Design the front of a 230 V, 32 A plug (IEC 60309-2, 6 h), which carries its pins. Sizes in millimetres, from the mating face.

The socket takes a ring 57.3 outside, 49.7 inside, 45 deep, with a key 6 wide and 5.9 high from 3 to 16, beside the earth pin. The pins stand at 120° on a 25 circle: 6, 6 and 8 across, with collars 1 larger from 46 to 57, then 12 heads to 74. Their clamping screws, 4 across, face outward at 64.5 and 70. A centrally screwed plate backs the heads.

The rear housing, 58 inside and 65 outside, starts at 48.5 on an O-ring. Its rib, 2 wide and 2 high, opposite the key, starts at 56. Three 2.9 screws from the front hold it, midway between the pins on a 42.4 circle.

Outdoor use, 200 N cable pull, pins up to 90 °C, 30,000 a year.

This piece holds live pins at up to 90 °C, so it is PA6-GF30 V0, injection moulded. The mould parts at the flange, and a slide forms the key, which is slit to avoid a lump.

The pins go in from behind. Each hole is 0.06 mm under the collar near the front, for a press fit. A tower up to 57 mm stops the head, so the socket cannot draw the pin forward. Walls at least 1.6 mm thick stand between the terminals to their full height.

The spigot for the housing ends at 60 mm and the first clamping screw begins at 62.5 mm, so a hex key reaches it. A 2.2 mm notch in the spigot takes the housing's rib and keeps it from turning. The web of the screw well beside it reaches out to 27.2 mm from the axis, and the rib reaches in to 27 mm, so with a notch in the spigot alone they would clash by 0.2 mm and the housing would not seat freely. The notch is therefore cut into this web as well, to 26.4 mm from the axis. That clears the rib by 0.6 mm, leaves 2.1 mm of plastic before the well, and goes right through the spigot's 2.5 mm wall, so that no thin skin stays above the web.

The housing's screws sit in wells that open inside the ring, where the socket covers them. Their 3 mm seats take 200 / 3 = 67 N each in a straight pull.

CAD program (FreeCAD, mm):

```python
"""Plug shroud."""

import FreeCAD as App
import Part
from FreeCAD import Vector

SLOPE = 0.01  # draft of moulded faces
WALL = 2.5
PILOT = {2.2: 1.9, 2.9: 2.45, 3.5: 3}  # holes for thread-forming screws
SHROUD_D, SHROUD_BORE, SHROUD_L, PIN_CIRCLE = 57.3, 49.7, 45, 25  # IEC 60309-2, 32 A, 2P+E, 6 h
PIN_D, EARTH_PIN_D, PLUG_KEY_W, PLUG_KEY_H = 6, 8, 6, 5.9  # IEC 60309-2
FLANGE_D, FLANGE_BACK = 69, 48.5
SPIGOT_D, SPIGOT_END, SPIGOT_KEY_W, SPIGOT_KEY_AT = 58, 60, 2, 56
PIN_SHOULDER = 57
PIN_END = 74
COVER_T = 3
BODY_SCREW_R = 21.2
BODY_D = 65


def polar(radius, angle):
    """The placement at radius along y, turned by angle about z; its y points outward."""
    turn = App.Rotation(Vector(0, 0, 1), angle)
    return App.Placement(turn.multVec(Vector(0, radius, 0)), turn)


PINS = [polar(PIN_CIRCLE / 2, 120 * k) for k in (2, 1, 0)]  # line, neutral, earth
BODY_SCREWS = [polar(BODY_SCREW_R, 120 * k - 60) for k in range(3)]


def turned(*profile):
    """A profile of (radius, z) revolved about z."""
    points = [Vector(0, -radius, z) for radius, z in profile]
    face = Part.Face(Part.makePolygon(points + points[:1]))
    return face.revolve(Vector(0, 0, 0), Vector(0, 0, 1), 360)


def post(d, start, end, slope=SLOPE):
    """A boss or core pin along z, d across at start, which widens toward end by slope."""
    return turned((0, start), (d / 2, start), (d / 2 + abs(end - start) * slope, end), (0, end))


def oblong(x0, y0, x1, y1, z, r=0):
    """A rectangular wire at height z, with corners of radius r."""
    if not r:
        return Part.makePolygon([Vector(x, y, z) for x, y in ((x0, y0), (x1, y0), (x1, y1), (x0, y1), (x0, y0))])
    centres = ((x1 - r, y0 + r, 270), (x1 - r, y1 - r, 0), (x0 + r, y1 - r, 90), (x0 + r, y0 + r, 180))
    arcs = [Part.makeCircle(r, Vector(x, y, z), Vector(0, 0, 1), a, a + 90) for x, y, a in centres]
    edges = []
    for arc, after in zip(arcs, arcs[1:] + arcs[:1]):
        edges += [arc, Part.makeLine(arc.valueAt(arc.LastParameter), after.valueAt(after.FirstParameter))]
    return Part.Wire(edges)


def drafted(x0, y0, x1, y1, start, end, r=0, slope=SLOPE):
    """A rib or pocket with that outline at start, which widens toward end by slope."""
    grow = abs(end - start) * slope
    wide = oblong(x0 - grow, y0 - grow, x1 + grow, y1 + grow, end, r and r + grow)
    return Part.makeLoft([oblong(x0, y0, x1, y1, start, r), wide], True, True)


r, bore, lean, flange, spigot = SHROUD_D / 2, SHROUD_BORE / 2, SHROUD_L / 2 * SLOPE, FLANGE_D / 2, SPIGOT_D / 2
carrier = turned((bore + lean + 0.8, 0), (r - lean - 1, 0), (r - lean, 1), (r + lean, SHROUD_L), (flange, SHROUD_L), (flange - 0.1, FLANGE_BACK + 3),
                 (BODY_D / 2 + 0.3, FLANGE_BACK + 3), (BODY_D / 2 + 0.2, FLANGE_BACK), (spigot, FLANGE_BACK), (spigot - 0.15, SPIGOT_END), (spigot - WALL, SPIGOT_END),
                 (spigot - WALL - 0.2, SHROUD_L + 3), (0, SHROUD_L + 3), (0, SHROUD_L), (bore - lean, SHROUD_L), (bore + lean, 0.8))
key = drafted(-PLUG_KEY_W / 2, -16, PLUG_KEY_W / 2, -3, r + PLUG_KEY_H, r - 1.5, 1)
carrier = carrier.fuse(key.rotated(Vector(0, 0, 0), Vector(1, 0, 0), -90))
core = drafted(-0.7, -13, 0.7, -6, r, r + PLUG_KEY_H, 0.6)
carrier = carrier.cut(core.rotated(Vector(0, 0, 0), Vector(1, 0, 0), -90))  # the key is cored
carrier = carrier.fuse(drafted(-3.5, flange - 1.2, 3.5, flange + 5, SHROUD_L, SHROUD_L + 4, 2, -SLOPE)).removeSplitter()

bosses, holes = [], []
for place, d in zip(PINS, (PIN_D, PIN_D, EARTH_PIN_D)):
    matrix = place.toMatrix()
    bosses.append(post(d + 7, PIN_SHOULDER, SHROUD_L + 1).transformed(matrix))
    holes.append(post(d + 0.94, SHROUD_L, SHROUD_L + 7, 0).transformed(matrix))
    holes.append(post(d + 1, SHROUD_L + 7, PIN_SHOULDER).transformed(matrix))
for k in range(3):  # barriers between the terminals
    barrier = drafted(-0.8, 0, 0.8, BODY_SCREW_R, PIN_END, SHROUD_L + 1)
    bosses.append(barrier.transformed(polar(0, 120 * k - 60).toMatrix()))
for place in BODY_SCREWS:  # the body's screws lie in wells, which the socket covers
    matrix = place.toMatrix()
    bosses.append(post(8.6, PIN_END, SHROUD_L + 1).transformed(matrix))
    bosses.append(drafted(-3, 0, 3, 6, SPIGOT_END - 1, SHROUD_L + 1).transformed(matrix))
    holes.append(post(5.9, PIN_END - COVER_T, SHROUD_L).transformed(matrix))
    holes.append(post(3.2, PIN_END - COVER_T, PIN_END, 0).transformed(matrix))
bosses.append(post(6.4, PIN_END, SHROUD_L + 1))
holes.append(post(PILOT[2.9], PIN_END, PIN_END - 11, -SLOPE))
holes.append(post(3.6, SPIGOT_END, SHROUD_L))
holes.append(drafted(-SPIGOT_KEY_W / 2 - 0.1, -flange, SPIGOT_KEY_W / 2 + 0.1, WALL + 0.1 - spigot, SPIGOT_KEY_AT - 0.5, SPIGOT_END))  # keys the body; cut into the well's web too

carrier = carrier.multiFuse(bosses).removeSplitter()
for hole in holes:
    carrier = carrier.cut(hole)

result = carrier.removeSplitter()
Part.show(result)
```
